A phone holder hangs on the 15 mm ball of a gooseneck, and this part closes the holder's back and carries it on that ball. Take the middle of the back as datum. The holder's box is 28 mm wide and reaches from 36 mm below to 32 mm above; a sliding jaw moves beyond its upper edge and must stay free. Two posts with 1.8 mm holes for small screws stand at 24.5 mm above and 28 mm below. A hand nut is available to tighten the joint: it has a 20.9 mm bore, four teeth reaching in to 19.1 mm on a right-hand helix of 2.5 mm pitch, and a 20 degree inside cone. Loosened, the holder must turn and tilt but not drop off. It carries a 200 g phone, 0.06 N m at the ball. 50,000 a year.

I mould plate and ball socket in one piece of ABS. The plate is 28 × 68 × 2.2 mm and ends at the box's upper edge, clear of the jaw. Two 2.5 mm holes take the screws.

The socket is a tube 18.8 mm across and 14 mm high, cut by four 1.8 mm slits into fingers. Inside it is hollowed to the ball, with its centre 11 mm from the plate. The mouth is 0.23 mm a side smaller than the ball, so the fingers snap over it and keep it with the nut loose. A small ring on the plate supports the ball from behind.

The fingers' tips narrow in the same 20 degree cone as the nut, which squeezes them onto the ball. The thread is 0.9 mm high and makes 3.25 turns.

Two slides form the thread. Once they are out, the fingers can spring off the core that shapes the ball's seat.

CAD program (FreeCAD, mm):

```python
"""Clamp cover. Its origin is on the plate's outer face, level with the brief's datum; +y points down, and the four fingers that snap over the ball point to +z."""

import FreeCAD as App
import Part
from FreeCAD import Vector
from math import radians, tan

DRAFT = 0.6
SCREW_HOLE = 2.5
GOOSE_BALL = 15
CLAMP_W = 28
CLAMP_H = 72
JAW_T = 4
COVER_T = 2.2
CLAMP_POSTS = ((0, 24.5), (0, -28))
SOCKET_R, SOCKET_L, SOCKET_BALL, SOCKET_LIP, SOCKET_SEAT = 9.4, 14, 11, 0.23, (3, 4.5)
SOCKET_SLIT, SOCKET_ROOT, CONE_Z, CONE_ANGLE = 1.8, 1, 11.5, 20
SOCKET_PITCH, THREAD_Z, THREAD_TURNS, THREAD_H, THREAD_W, FLANK = 2.5, 2, 3.25, 0.9, 1.5, 30
Z_AXIS = Vector(0, 0, 1)


def outline(points):
    """A closed wire through (x, z) points in the XZ plane."""
    return Part.makePolygon([Vector(x, 0, z) for x, z in points + points[:1]])


def ridge(inner, outer, wide, flank, turns):
    """A right-hand thread that starts on +x; it is wide at the inner radius, and its flanks close in outward."""
    tip = wide - 2 * (outer - inner) * tan(radians(flank))
    path = Part.Wire(Part.makeHelix(SOCKET_PITCH, turns * SOCKET_PITCH, inner))
    section = outline([(inner, -wide / 2), (outer, -tip / 2), (outer, tip / 2), (inner, wide / 2)])
    return path.makePipeShell([section], True, True)


def cone_r(z):
    """Radius of the cone on which the nut closes the collet."""
    return SOCKET_R - (z - CONE_Z) * tan(radians(CONE_ANGLE))


def socket_slits():
    x, top = SOCKET_R - 3, SOCKET_L + 1
    wide = SOCKET_SLIT / 2
    narrow = wide - (top - SOCKET_ROOT) * tan(radians(DRAFT))
    section = Part.makePolygon([
        Vector(x, -narrow, SOCKET_ROOT),
        Vector(x, narrow, SOCKET_ROOT),
        Vector(x, wide, top),
        Vector(x, -wide, top),
        Vector(x, -narrow, SOCKET_ROOT),
    ])
    slit = Part.Face(section).extrude(Vector(6, 0, 0))
    return [slit.rotated(Vector(), Z_AXIS, 90 * k) for k in range(4)]


lip, sunk = GOOSE_BALL / 2 - SOCKET_LIP, 0.2
quarter = ridge(SOCKET_R - sunk, SOCKET_R + THREAD_H, THREAD_W + 2 * sunk * tan(radians(FLANK)), FLANK, 0.24)

collet = outline([(lip - 0.15, 0), (SOCKET_R, 0), (SOCKET_R, CONE_Z), (cone_r(SOCKET_L), SOCKET_L), (lip + 0.4, SOCKET_L), (lip, SOCKET_L - 1)])
seat = outline([(SOCKET_SEAT[0] - 0.1, 0), (SOCKET_SEAT[1] + 0.1, 0), (SOCKET_SEAT[1], SOCKET_BALL - 5), (SOCKET_SEAT[0], SOCKET_BALL - 5)])
collet, seat = [Part.Face(wire).revolve(Vector(), Z_AXIS, 360) for wire in (collet, seat)]

thread = []
for k in range(round(4 * THREAD_TURNS)):
    turned = quarter.rotated(Vector(), Z_AXIS, 90 * (k + 0.02))
    thread.append(turned.translated(Vector(0, 0, THREAD_Z + (k + 0.02) * SOCKET_PITCH / 4)))
cover = collet.multiFuse([seat] + thread)
cover = cover.cut(socket_slits())
cover = cover.cut(Part.makeSphere(GOOSE_BALL / 2, Vector(0, 0, SOCKET_BALL)))

plate = Part.makeBox(CLAMP_W, CLAMP_H - JAW_T, COVER_T, Vector(-CLAMP_W / 2, JAW_T - CLAMP_H / 2, -COVER_T))
plate = plate.makeFillet(1.5, [e for e in plate.Edges if abs(e.tangentAt(e.FirstParameter).z) > 0.99])
for x, y in CLAMP_POSTS:
    plate = plate.cut(Part.makeCylinder(SCREW_HOLE / 2, COVER_T + 2, Vector(x, -y, -COVER_T - 1)))

result = cover.fuse(plate).removeSplitter()
Part.show(result)
```
